Inside a ducted underwater thruster, this piece, just ahead of the propeller, holds the motor central and keeps a 12 mm test finger out from the nose. From the motor's front face, nose positive: the 24.6 mm flange has four M2.5 threads on 11.6 by 16.4 mm and, 8.5 mm off the axis on the cable's side, a locating hole 3 mm wide and 2.6 mm deep; three leads rise 10 mm in a stalk of 8.6 by 3.2 mm, 7.8 mm off the axis, to be joined and kept dry; the duct offers a 65.4 mm seat at -2.5 mm and three 2.3 mm radial holes at +0.3 mm, 120 degrees apart, one of them in line with the cable, and a 5.7 mm notch in its rim, with its floor at +1.1 mm, 30 degrees clockwise from the cable as seen from the nose; the propeller hub's 28.9 mm bore ends at -4.3 mm; the shaft ends at +5.4 mm, in a 9 mm collar from +0.75 to +5.25 mm, whose set screw at +3 mm takes a 1.3 mm key from the side; and opposite the stalk a 6.5 mm cable leaves at +12.3 mm, under a 29.6 mm nose cap with two M3 screws 20 mm apart. It carries 17 N forward, 16 N back and 0.22 N m in sea water, for 20,000 a year.

So many shapes in one piece call for a moulding; PBT-GF30 keeps its size in water. The tool parts through the struts, which are thickest there, at 2.4 mm.

Three struts run out to a 65.1 mm ring, with 0.15 mm of play a side in the duct. Each ends in a 4.4 mm boss in line with a duct hole, so a screw can form its thread along the strut; in forward drive each takes 17 / 3 = 5.7 N. A 47 mm guard ring on the struts leaves openings of 6.9 and 7.6 mm.

The pod's 28 mm skirt reaches 1.2 mm into the propeller's hub with a gap of about 0.4 mm, against sand and line. On the 2 mm floor stands a trough, with a socket down round the stalk. Filled with resin, it buries the joints and 13 mm of jacket. Its wall is open above the jacket, so a silicone dam must close that gap during the pour, and sealant the socket's mouth on the flange. A narrow rib beyond it bites the jacket, so that pull does not reach the resin. The screws' pilot holes and the slanted 2 mm key hole are drilled afterwards.

CAD program (CadQuery, mm):

```python
"""Carrier. Z runs along the axis, nose positive, with the motor's front face at z = 16.5; the cable leaves toward +X."""

import math
import cadquery as cq

LENGTH = 95.8
DRAFT = 0.6
FIT = 0.15  # play a side between mouldings
RELIEF = 0.2  # under the cap's rim and under the tie between the motor's bosses, so that the bosses seat first
DUCT_CROWN = 17.8
RIM_R = 2
DUCT_FRONT = DUCT_CROWN + RIM_R
DUCT_D = 70
REBATE_D, REBATE_FLOOR = 65.4, 14  # seat of the carrier's ring
TAB_ANGLE, TAB_W = -30, 5.4
ARMS = 3  # struts and rim screws
RIM_SCREW_Z = 16.8
GUARD_D, GUARD_T = 47, 1.6
VANE_BLENDS = [(14.6, 0.6), (15.6, 0.15), (16.4, 0), (21.3, 0), (22.1, 0.35), (23.3, 0.35), (24.1, 0)]  # radius, swell a side
INSERT_D = 4
POD_D, SEAM_D, SEAM = 30, 29.6, 29.3
POD_REAR, POD_BORE, FLOOR, FLOOR_T = 13, 25.3, 22.5, 2
FLOOR_TOP = FLOOR + FLOOR_T
LIP_T, LIP_H = 0.9, 1.6
LIP_TOP = SEAM + LIP_H
POD_HOLE_L = 6  # for the inserts
SKIRT_D, SKIRT_END = 28, 11  # a second lip reaches into the propeller's hub, against sand and line
RING_BORE, RING_FRONT = 62.2, 20.1
RING_D = REBATE_D - 2 * FIT
FRONT_GUARD = (14.8, 21)
STRUT_T, STRUT_FLARE = 2.4, 2  # at the pod the leading edge swells so many times as far as the flanks
STRUT_ROOT, STRUT_END = (13.4, 14, 22.6), (31.9, 14.3, 19.6)  # radius, trailing edge, leading edge
STRUT_BOSS_D, STRUT_BOSS_FROM, STRUT_BOSS_TO, PILOT_D, PILOT_FROM = 4.4, 24.6, 32, 1.6, 26  # the bosses end inside the ring
POST_ROOT_D, POST_TIP_D, POST_IN, POST_AT = 3.2, 2.6, 2, 8.5  # clocks the motor
POD_BOSS_D, BASE_BOSS_D, TIE_T = 7, 5, 2.4
DRAIN_D, DRAINS = 1.4, (17.8, 13.4)
CAGE_BORE, CAGE_T, CAGE_H = 10, 0.9, 1.7  # keeps the collar in line while the rotor is out
KEY_HOLE_D, KEY_HOLE_ANGLE, KEY_HOLE_TILT = 2, 90, 10  # floods the pod, and lets a ball-end key reach the set screw over the guard
KEY_HOLE_FROM, KEY_HOLE_TO = 6.5, 12  # along the key, from the set screw
NOSE_SCREW_AT = 10
CABLE_HOLE = 6.6
CABLE_Z = 28.8
GRIP_D, GRIP_FROM, GRIP_TO = 5.6, 12, 13.2  # ribs of carrier and cap, which the nose screws draw into the jacket
DAM_D, BED_W = 6.3, 9  # the trough's wall closes on the jacket; the bed under the clamp
LEAD_AT = -7.8
LEAD_PITCH = 2.7
SOCKET_W = 3.8
TROUGH_WALL = 1.15
TROUGH_TOP = 33.6
BUSH_FLANGE_T = 0.75
FLANGE_D = 24.6
FLANGE_FACE = 16.5
FLANGE_SEAT_D = FLANGE_D + 0.2  # the pod centres it
BASE_SCREWS = (11.6, 16.4)
M25_HOLE = 2.9
SHAFT_FLAT = 1.2
COLLAR_L = 4.5
COLLAR_FROM = FLANGE_FACE + BUSH_FLANGE_T
SET_SCREW_L, SET_SCREW_Z = 3, COLLAR_FROM + COLLAR_L / 2


def lean(height, angle=DRAFT):
    """How far a drafted wall leans over its height."""
    return height * math.tan(math.radians(angle))


def polar(radius, angle):
    return radius * math.cos(math.radians(angle)), radius * math.sin(math.radians(angle))


def turned(sketch):
    """A section in x and z, revolved about the axis."""
    return cq.Workplane("XZ").placeSketch(sketch).revolve(360, (0, 0, 0), (0, 1, 0))


def drafted_slot(place, length, width, angle, height, draft=DRAFT):
    """An upright slot that widens over its height; its length runs between the centres of its ends."""
    end = width + 2 * lean(abs(height), draft)
    return (
        cq.Workplane("XY", origin=place)
        .slot2D(length + width, width, angle)
        .workplane(offset=height)
        .slot2D(length + end, end, angle)
        .loft(ruled=True)
    )


def drafted_block(place, length, width, height):
    """An upright block that widens over its height."""
    spread = 2 * lean(abs(height))
    return (
        cq.Workplane("XY", origin=place)
        .rect(length, width)
        .workplane(offset=height)
        .rect(length + spread, width + spread)
        .loft(ruled=True)
    )


def vane_section(radius, rear, front, thickness, parting):
    """Section of a strut: thickest at the parting line, with drafted flanks and round edges."""
    half = thickness / 2
    ends = []
    for edge in (rear, front):
        reach = edge - parting
        nose = half - lean(abs(reach), 3) - 0.05
        flank_end = edge - math.copysign(min(0.9 * nose, 0.7 * abs(reach)), reach)
        ends.append((nose, flank_end))
    (rear_nose, rear_end), (front_nose, front_end) = ends
    return (
        cq.Workplane("YZ", origin=(radius, 0, 0))
        .moveTo(-half, parting)
        .lineTo(-rear_nose, rear_end)
        .threePointArc((0, rear), (rear_nose, rear_end))
        .lineTo(half, parting)
        .lineTo(front_nose, front_end)
        .threePointArc((0, front), (-front_nose, front_end))
        .close()
        .val()
    )


def make_vane(root, end, thickness, parting, flare=0):
    """A strut along +x, which swells where it blends into the pod and the guard ring."""
    sections = []
    for radius, swell in [(root[0], VANE_BLENDS[0][1]), *VANE_BLENDS, (end[0], 0)]:
        share = (radius - root[0]) / (end[0] - root[0])
        rear, front = (a + share * (b - a) for a, b in zip(root[1:], end[1:]))
        front += flare * swell * (radius < VANE_BLENDS[2][0])
        sections.append(vane_section(radius, rear, front, thickness + 2 * swell, parting))
    return cq.Workplane(obj=cq.Solid.makeLoft(sections, True))


def make_guard_ring(rear, front, parting):
    outer, inner = GUARD_D / 2, GUARD_D / 2 - GUARD_T
    back, ahead = lean(parting - rear, 2), lean(front - parting, 2)
    points = [(inner + back, rear), (outer - back, rear), (outer, parting), (outer - ahead, front), (inner + ahead, front), (inner, parting)]
    return turned(cq.Sketch().polygon(points + points[:1]).vertices("<Y or >Y").fillet(0.4))


def rim_arc():
    """Three points of the rounded inlet rim."""
    centre = DUCT_D / 2 - RIM_R
    return [(centre + dr, DUCT_CROWN + dz) for dr, dz in (polar(RIM_R, a) for a in (0, 45, 90))]


ARM_ANGLES = [k * 360 / ARMS for k in range(ARMS)]


def cable_notch(d, start, end):
    """The cable's bed from start to end along x, open toward the nose, with a lead-in."""
    half, mouth, top = d / 2, CABLE_HOLE / 2 + 0.2, TROUGH_TOP + 0.5
    return (
        cq.Workplane("YZ", origin=(start, 0, 0))
        .moveTo(-half, CABLE_Z)
        .threePointArc((0, CABLE_Z - half), (half, CABLE_Z))
        .lineTo(mouth, top)
        .lineTo(-mouth, top)
        .close()
        .extrude(end - start)
    )


def trough_plan(wall=0):
    """The trough on the carrier's floor; its rear corners are the ends of the socket."""
    width = SOCKET_W + 2 * wall
    return cq.Sketch().rect(width - 2 * LEAD_AT, width + 2 * LEAD_PITCH).vertices().fillet(width / 2)


def make_trough(wall, top_wall):
    """The trough's block, with these walls at the floor and at the top."""
    height = TROUGH_TOP - FLOOR_TOP
    return (
        cq.Workplane("XY", origin=(0, 0, FLOOR_TOP))
        .placeSketch(trough_plan(wall), trough_plan(top_wall).moved(cq.Location((0, 0, height))))
        .loft(ruled=True)
    )


pod, bore, seat, parting = POD_D / 2, POD_BORE / 2, FLANGE_SEAT_D / 2, RIM_SCREW_Z
ring_in, ring_out = RING_BORE / 2, RING_D / 2
trough_lean = lean(TROUGH_TOP - FLOOR_TOP)

# the inside of trough and socket
room = make_trough(0, trough_lean).union(
    drafted_slot((LEAD_AT, 0, FLOOR_TOP), 2 * LEAD_PITCH, SOCKET_W, 90, FLANGE_FACE - FLOOR_TOP, -DRAFT)
)

rim_start, rim_mid, rim_end = rim_arc()
tab_top = TAB_W / 2 - lean(3, 1)
tab_sector = (
    cq.Workplane("YZ")
    .polyline([(-TAB_W / 2, DUCT_CROWN), (TAB_W / 2, DUCT_CROWN), (tab_top, DUCT_CROWN + 3), (-tab_top, DUCT_CROWN + 3)])
    .close()
    .extrude(DUCT_D)
    .rotate((0, 0, 0), (0, 0, 1), TAB_ANGLE)
)
tab = (
    cq.Workplane("XZ")
    .moveTo(*rim_start)
    .threePointArc(rim_mid, rim_end)
    .lineTo(ring_out - 0.7, DUCT_FRONT)
    .lineTo(ring_out - 0.7, DUCT_CROWN)
    .close()
    .revolve(360, (0, 0, 0), (0, 1, 0))
    .intersect(tab_sector)
)

# bosses, trough, socket and cage
inside = drafted_slot(
    (LEAD_AT, 0, FLANGE_FACE), 2 * LEAD_PITCH, SOCKET_W + 2 * TROUGH_WALL - 0.3, 90, FLOOR + 0.5 - FLANGE_FACE
)
for x in (-BASE_SCREWS[0] / 2, BASE_SCREWS[0] / 2):
    for y in (-BASE_SCREWS[1] / 2, BASE_SCREWS[1] / 2):
        inside = inside.union(
            drafted_slot(
                (1.3 * x, 1.3 * y, FLANGE_FACE), 0.6 * math.hypot(x, y), BASE_BOSS_D,
                math.degrees(math.atan2(y, x)), FLOOR + 0.5 - FLANGE_FACE,
            )
        )
inside = inside.union(
    drafted_block(((LEAD_AT - BASE_SCREWS[0] / 2) / 2, 0, FLANGE_FACE + RELIEF), TIE_T, BASE_SCREWS[1], FLOOR - FLANGE_FACE)
)
cage = CAGE_BORE / 2
inside = inside.union(
    cq.Workplane("XZ")
    .polyline([(cage, FLOOR + 0.2), (cage + 0.05, FLOOR - CAGE_H), (cage + CAGE_T, FLOOR - CAGE_H), (cage + CAGE_T + 0.05, FLOOR + 0.2)])
    .close()
    .revolve(360, (0, 0, 0), (0, 1, 0))
)
for y in (-NOSE_SCREW_AT, NOSE_SCREW_AT):
    inside = inside.union(
        drafted_slot((0, 1.3 * y, LIP_TOP), 0.6 * NOSE_SCREW_AT, POD_BOSS_D - 0.2, 90, FLOOR_TOP - 0.5 - LIP_TOP)
    )
inside = (
    inside.union(make_trough(TROUGH_WALL, TROUGH_WALL - trough_lean))
    .union(drafted_block((0, 0, CABLE_Z + 1), TIE_T, 2 * NOSE_SCREW_AT, FLOOR_TOP - 1.5 - CABLE_Z))
    .union(drafted_block((GRIP_FROM, 0, CABLE_Z + 1), SOCKET_W, BED_W, FLOOR_TOP - 1.5 - CABLE_Z))
    .intersect(cq.Workplane("XY").circle(bore + LIP_T / 2).extrude(LENGTH / 2, both=True))
)

pod_points = [
    (0, FLOOR), (seat - lean(FLOOR - FLANGE_FACE), FLOOR), (seat + lean(FLANGE_FACE - SKIRT_END - 0.4), SKIRT_END + 0.4), (seat + 0.25, SKIRT_END),
    (SKIRT_D / 2 - lean(POD_REAR - SKIRT_END), SKIRT_END), (SKIRT_D / 2, POD_REAR), (pod - 0.1, POD_REAR), (pod, parting), (SEAM_D / 2, SEAM - RELIEF),
    (bore + LIP_T, SEAM - RELIEF), (bore + LIP_T - 0.1, LIP_TOP), (bore, LIP_TOP), (bore - lean(LIP_TOP - FLOOR_TOP), FLOOR_TOP), (0, FLOOR_TOP),
]
carrier = turned(
    cq.Sketch()
    .polygon(pod_points + pod_points[:1])
    .vertices(cq.selectors.NearestToPointSelector((seat, FLOOR, 0)) + cq.selectors.NearestToPointSelector((bore, FLOOR_TOP, 0)))
    .fillet(0.3)
)

ring_points = [
    (ring_in + 0.05, REBATE_FLOOR), (ring_out - 0.4, REBATE_FLOOR), (ring_out - 0.03, REBATE_FLOOR + 0.7), (ring_out, DUCT_CROWN),
    (ring_out - 0.05, RING_FRONT), (ring_in + 0.1, RING_FRONT), (ring_in, parting),
]
carrier = carrier.union(turned(cq.Sketch().polygon(ring_points + ring_points[:1]).vertices(">Y").fillet(0.55)))

strut = make_vane(STRUT_ROOT, STRUT_END, STRUT_T, parting, STRUT_FLARE)
for a in ARM_ANGLES:
    carrier = carrier.union(strut.rotate((0, 0, 0), (0, 0, 1), a))
carrier = carrier.union(make_guard_ring(*FRONT_GUARD, parting)).union(tab).union(inside)

strut_boss = (
    cq.Workplane("YZ", origin=(STRUT_BOSS_FROM, 0, RIM_SCREW_Z))
    .circle(STRUT_BOSS_D / 2)
    .extrude(STRUT_BOSS_TO - STRUT_BOSS_FROM)
)
for a in ARM_ANGLES:
    carrier = carrier.union(strut_boss.rotate((0, 0, 0), (0, 0, 1), a))

post_l = FLOOR - FLANGE_FACE + POST_IN
post = cq.Solid.makeCone(POST_TIP_D / 2, POST_ROOT_D / 2, post_l, cq.Vector(POST_AT, 0, FLOOR - post_l))
carrier = carrier.union(cq.Workplane(obj=post)).cut(room)

for d, start, end in [(DAM_D, 0, GRIP_FROM), (GRIP_D, GRIP_FROM, GRIP_TO), (CABLE_HOLE, GRIP_TO, pod)]:
    carrier = carrier.cut(cable_notch(d, start, end))

pilot = (
    cq.Workplane("XZ", origin=(0, 0, RIM_SCREW_Z))
    .polyline([(PILOT_FROM - 0.3 * PILOT_D, 0), (PILOT_FROM, PILOT_D / 2), (DUCT_D / 2, PILOT_D / 2), (DUCT_D / 2, 0)])
    .close()
    .revolve(360, (0, 0, 0), (1, 0, 0))
)
for a in ARM_ANGLES:
    carrier = carrier.cut(pilot.rotate((0, 0, 0), (0, 0, 1), a))

key_x, key_z = polar(1, KEY_HOLE_TILT)
key_way = cq.Plane(origin=(SHAFT_FLAT + SET_SCREW_L, 0, SET_SCREW_Z), xDir=(0, 1, 0), normal=(key_x, 0, key_z))
key_hole = (
    cq.Workplane(key_way)
    .workplane(offset=KEY_HOLE_FROM)
    .circle(KEY_HOLE_D / 2)
    .extrude(KEY_HOLE_TO - KEY_HOLE_FROM)
    .rotate((0, 0, 0), (0, 0, 1), KEY_HOLE_ANGLE)
)
base_holes = (
    cq.Workplane("XY", origin=(0, 0, FLANGE_FACE))
    .rarray(*BASE_SCREWS, 2, 2)
    .circle(M25_HOLE / 2 + lean(FLOOR_TOP - FLANGE_FACE))
    .extrude(FLOOR_TOP - FLANGE_FACE, taper=DRAFT)
)
drains = cq.Workplane("XY", origin=(0, 0, FLOOR)).rarray(*DRAINS, 2, 2).circle(DRAIN_D / 2).extrude(FLOOR_T)
insert_holes = (
    cq.Workplane("XY", origin=(0, 0, LIP_TOP - POD_HOLE_L))
    .pushPoints([(0, -NOSE_SCREW_AT), (0, NOSE_SCREW_AT)])
    .circle(INSERT_D / 2)
    .extrude(POD_HOLE_L)
)

result = carrier.cut(key_hole).cut(base_holes).cut(drains).cut(insert_holes)
```
